A steel disc in a switch mechanism snaps through 128° at each operation. Design the fixed bush on which its hub turns.

Distances are from the face of the mechanism's frame. A fixed M6 stud stands out of that face. The hub has a 10 mm bore and a 16 mm outside diameter, and its place is from 1 to 18 mm. Outside the bush come a washer of 18 mm diameter and a lock nut, which will be tightened fully; the hub must still turn freely and keep off the frame.

The main spring presses on the hub with up to 153 N, 16 mm from the frame, and the hand may add 100 N near the frame. The mechanism is indoors and will not be greased in service. Production is 2,000 a year, one bush in each product.

The nut has to clamp something other than the hub, so the bush is made longer than the hub and takes the clamping itself. It is 18.15 mm long. A flange 0.85 mm thick at the frame end leaves 17.3 mm for the 17 mm hub, or 0.3 mm of end play. The flange is 18 mm across, wider than the hub, and keeps it off the frame.

The body is 9.85 mm in diameter, 0.15 mm under the hub's bore, and the 6.1 mm bore slips over the stud. The body runs the hub's whole length and so lies under the spring's load at 16 mm. Both loads together give 253 / (9.85 × 17) = 1.5 MPa on average.

Brass C360 runs against the steel hub without grease at such a low pressure, and it turns easily. The bush is turned, drilled and parted off from bar, and needs no plating.

CAD program (OpenSCAD, mm):

```openscad
// Disc bush.

$fn = 96;

DISC_HUB = [16, 10, 17];  // outside, bore, length: it reaches past the spring's line
BUSH_FLANGE = 18;
BUSH_BORE = 6.1;
BUSH_FIT = DISC_HUB[1] - 0.15;
BUSH_SEAT = DISC_HUB[2] + 0.3;
BUSH_L = DISC_HUB[2] + 1.15;
eps = 0.01;

module bush() {
    difference() {
        union() {
            cylinder(d = BUSH_FLANGE, h = BUSH_L - BUSH_SEAT);
            cylinder(d = BUSH_FIT, h = BUSH_L);
        }
        translate([0, 0, -eps])
            cylinder(d = BUSH_BORE, h = BUSH_L + 2 * eps);
    }
}

bush();
```
